- Upper half of a clamp that holds the root of a drone's arm. Two clamps, 52 mm apart, hold each arm.
- Datum: the axis of the arm tube, which is 40 mm in diameter.
- Below: the lower half, whose flat top lies 0.5 mm under the axis, with M4 threads 26 mm to each side.
- Above: a 4 mm plate whose underside is 25 mm over the axis. It has 4.5 mm holes at ±13 mm, and 6 mm driver openings at ±26 mm.
- The arm must come out with the plate in place. At the inner clamp of each pair, the plate has another 4.5 mm hole at 0, and a screw through it also enters a 4.1 mm hole in the tube.
- Load: a rotor's 150 N lift, 815 mm from the machine's centre, pushes the tube up against the outer clamp with 2.0 kN.
- Outdoors, with spray mist.
- 3,600 a year.

All the shape lies in one profile, so I laser-cut it from 10 mm 6061-T6 plate. Only the screw holes remain, drilled and tapped in a jig, and the piece is anodised against the mist.

The half bore has a 20 mm radius and stops 0.5 mm short of the axis. That leaves 1 mm between the halves, so the screws pinch the tube before the faces meet.

The ears end 12 mm above the axis. An M4 cap head on them tops out at 16 mm, well below the plate, and is reached through the driver opening. The crown is 42 mm wide and clears the heads by 1.5 mm. Two screws share the 2.0 kN: 1.0 kN on 8.8 mm² is 115 MPa, which stainless A2-70 carries easily.

The crown meets the plate and has three M4 threads. There is 5 mm of metal at the middle one, which leads through to the tube for the locating screw, and nearly 10 mm at the outer two.

The part in CadQuery (millimetres):

```python
"""Clamp cap."""

import cadquery as cq

TUBE_D = 40
PLATE_GAP = 50
CLAMP_WIDTH = 62
CLAMP_T = 10
CLAMP_GAP = 1
CLAMP_SCREW_Y = 26
CLAMP_EAR = 12
DECK_SCREW_Y = 13
CLEAR = {3: 3.4, 4: 4.5, 5: 5.5, 6: 6.2, 8: 8.2}


def both_sides(points):
    """The points of the right half, then their mirror images."""
    return [*points, *[(-p[0], *p[1:]) for p in reversed(points) if p[0]]]


# Half a root clamp, from the tube's axis to the plate at -y; the cap's ears are set down for the screws' heads.
w, split, foot, crown = CLAMP_WIDTH / 2, -CLAMP_GAP / 2, -PLATE_GAP / 2, CLAMP_SCREW_Y - 5

clamp = (
    cq.Workplane("XY")
    .polyline(both_sides([(w, split), (w, -CLAMP_EAR), (crown, -CLAMP_EAR), (crown, foot)]))
    .close()
    .extrude(CLAMP_T / 2, both=True)
    .edges("|Z")
    .fillet(1)
)
clamp = clamp.cut(cq.Workplane("XY").circle(TUBE_D / 2).extrude(CLAMP_T, both=True))

clamp = clamp.cut(
    cq.Workplane("XZ")
    .pushPoints([(s * CLAMP_SCREW_Y, 0) for s in (-1, 1)])
    .circle(CLEAR[4] / 2)
    .extrude(CLAMP_EAR)
)
clamp = clamp.cut(
    cq.Workplane("XZ")
    .pushPoints([(x, 0) for x in (-DECK_SCREW_Y, 0, DECK_SCREW_Y)])
    .circle(4 / 2)
    .extrude(PLATE_GAP / 2)
)

result = clamp
```
